A toy arm's shoulder gearbox stands on this rotating cover, which is fixed to a disc 92 mm across; the datum is the disc's underside on the turning axis, x forward. The disc has four screw bosses for 2.3 mm tapping screws at a radius of 37 mm, 7 mm high, a 2.2 mm slot in its front edge, and a screw head on the axis that ends 6.7 mm up. The gearbox is 28 mm wide, its flat base spans x -13.8 to 24.8 at 11.2 mm up between rounded ends, and it takes M2.5 screws from below at x -3 and 11; the upper arm's tabs sweep a radius of 20.3 mm about an axis at x 4, 32.2 mm up, just outside the gearbox, and must be stopped near level, front and rear. The arm loads it with 0.61 N m, and 1.25 at the stops; the housing around it begins at radius 49.2, and 50,000 are made a year for indoor use.

Its height is set by what lies under the gearbox: the screw head at 6.7 mm, an M2.5 head of 2.1 mm and a 1.8 mm top add up to 10.6, and 11.2 is available. The cover is an ABS moulding, a shallow cap of 48 mm radius that opens straight.

Four wells sink the disc's screws, so their heads lie below the top, and their 1.6 mm floors rest on the bosses. A key inside the skirt fits the disc's slot and lets the cover on one way only.

Cross ribs 1.4 mm high fit the gearbox's rounded ends with 0.2 mm to spare and keep it from sliding on its two screws. Beside it stand two lugs, 3 mm high. Their tops are 18 mm from the shoulder's axis, so they catch the arm's tabs by 2.3 mm. The tabs' flat sides meet the lugs' top edges, 3 mm above the root. At 1.25 N m they share 69 N, which bends each 4 x 4 mm root with about 10 MPa, well below the 40 or so that ABS bears.

CAD program (build123d, mm):

```python
"""Turntable cover."""

from functools import cache
from math import cos, radians, sin, tan
from build123d import *

SHOULDER_X, SHOULDER_Z = 4, 70
WALL, CASE_WALL = 1.8, 1.6
DRAFT, RIB_DRAFT, UNDRAFTED = 1, 0.6, 3  # two angles, and the depth that needs none
TAP_CLEAR = 2.6
BOLT_CLEAR = 2.7
BOX_STRETCH = 3
BOX_FLAT = 21
BOX_T = 28
NUT_X = 7


def polar(r, angle, centre=(0, 0)):
    return centre[0] + r * cos(radians(angle)), centre[1] + r * sin(radians(angle))


GAP = 0.3  # between a link and its gearbox
BASE_R = 48
FLOOR_Z = 9.5  # the round floor that carries the base gearbox
BASE_FACE = FLOOR_Z + BOX_T
TABLE_Z, TABLE_TOP = BASE_FACE + GAP, SHOULDER_Z - BOX_FLAT
TABLE_SCREWS, TABLE_SCREW_Z = [polar(37, a) for a in (45, 135, 225, 315)], 46.4
TABLE_KEY_R, TABLE_KEY_W = 44.2, 2  # lets the cover onto the disc one way only


def outline(*corners):
    """A polygon; a corner (x, y, r) is rounded."""
    with BuildSketch() as sketch:
        Polygon(*[c[:2] for c in corners], align=None)
        for x, y, r in (c for c in corners if len(c) > 2 and c[2]):
            fillet(sketch.vertices().sort_by_distance((x, y, 0))[0], r)
    return sketch.sketch


def rect(x0, x1, y0, y1, r=0):
    return outline((x0, y0, r), (x1, y0, r), (x1, y1, r), (x0, y1, r))


def circles(d, *centres):
    with BuildSketch() as sketch:
        with Locations(*(centres or [(0, 0)])):
            Circle(d / 2)
    return sketch.sketch


def prism(profile, z0, z1, angle=DRAFT, plane=Plane.XY):
    """The profile at z0 drawn out to z1; it narrows on the way by the draft angle."""
    solids = []
    for face in profile.faces():
        solid = Solid.extrude(Pos(0, 0, z0) * face, (0, 0, z1 - z0))
        if angle:
            sides = [f for f in solid.faces() if abs(f.normal_at().Z) < 0.01]
            solid = solid.draft(sides, Plane.XY.offset(z0), angle if z1 > z0 else -angle)
        solids.append(plane.location * solid)
    return Part() + solids


def pad(profile, z0, z1, angle=DRAFT, plane=Plane.XY):
    add(prism(profile, z0, z1, angle, plane))


def pocket(profile, z0, z1, angle=DRAFT, plane=Plane.XY):
    add(prism(profile, z0, z1, angle, plane), mode=Mode.SUBTRACT)


def spun(*corners, at=((0, 0),), plane=Plane.XY):
    """Corners (r, z) revolved about z, once at each place."""
    solid = Solid.revolve((Plane.XZ.location * outline(*corners)).face(), 360, Axis.Z)
    return Part() + [plane.location * Pos(*p) * solid for p in at]


def taper(z0, z1, straight):
    """How much a round's radius at each end differs from that at its middle."""
    depth = abs(z1 - z0)
    return 0 if straight or depth <= UNDRAFTED + 0.01 else depth / 2 * tan(radians(RIB_DRAFT))


def core_pins(d, z0, z1, *centres, lead=0, plane=Plane.XY, straight=False):
    """The pins of cored holes from z0 to z1, with a lead-in at z0."""
    way, off = 1 if z1 > z0 else -1, taper(z0, z1, straight)
    mouth = [(d / 2 + off + lead, z0), (d / 2 + off, z0 + way * lead)] if lead else [(d / 2 + off, z0)]
    return spun((0, z0), *mouth, (d / 2 - off, z1), (0, z1), at=centres or [(0, 0)], plane=plane)


def holes(*sizes, **more):
    add(core_pins(*sizes, **more), mode=Mode.SUBTRACT)


SHOULDER_BOLTS = [(SHOULDER_X + NUT_X, 0), (SHOULDER_X - NUT_X, 0)]


@cache
def make_turntable_cover():
    top, seat, r = TABLE_TOP - TABLE_Z, TABLE_SCREW_Z - TABLE_Z, BASE_R
    with BuildPart() as cover:
        add(spun((r - WALL, 0), (r, 0), (r - 0.2, top, 2.5), (0, top), (0, top - WALL), (r - WALL - 0.15, top - WALL, 0.8)))
        add(spun((43.4, top), (43.7, top - 0.5), (44.3, top - 0.5), (44.6, top)), mode=Mode.SUBTRACT)
        # the key inside the skirt, and the index rib outside it
        pad(rect(TABLE_KEY_R, r - 1, -TABLE_KEY_W / 2, TABLE_KEY_W / 2), top - WALL + 0.2, 0, RIB_DRAFT)
        pad(rect(r - 1, r + 0.6, -0.8, 0.8), 0, top - 3)
        pad(circles(11.4, *TABLE_SCREWS), top - WALL, seat - CASE_WALL, 0)
        pocket(circles(8.2, *TABLE_SCREWS), top, seat, 5)
        holes(TAP_CLEAR, seat, seat - CASE_WALL, *TABLE_SCREWS)
        for side in (1, -1):
            # the low ribs beside the shoulder gearbox, each with the lug that the upper arm stops on
            y = BOX_T / 2 + 0.05
            pad(rect(SHOULDER_X - 20, SHOULDER_X + 20, side * y, side * (y + WALL), 0.8), top, top + 0.5, 0)
            pad(rect(SHOULDER_X - 2, SHOULDER_X + 2, side * y, side * (y + 4)), top, top + 3, 0)
        for x in (SHOULDER_X + BOX_STRETCH + 20.4, SHOULDER_X - 20.4):
            pad(rect(x - 0.9, x + 0.9, -11, 11, 0.5), top, top + 1.4, 0)
        holes(BOLT_CLEAR + 0.2, top, top - WALL, *SHOULDER_BOLTS)
    return cover.part


result = make_turntable_cover()
```
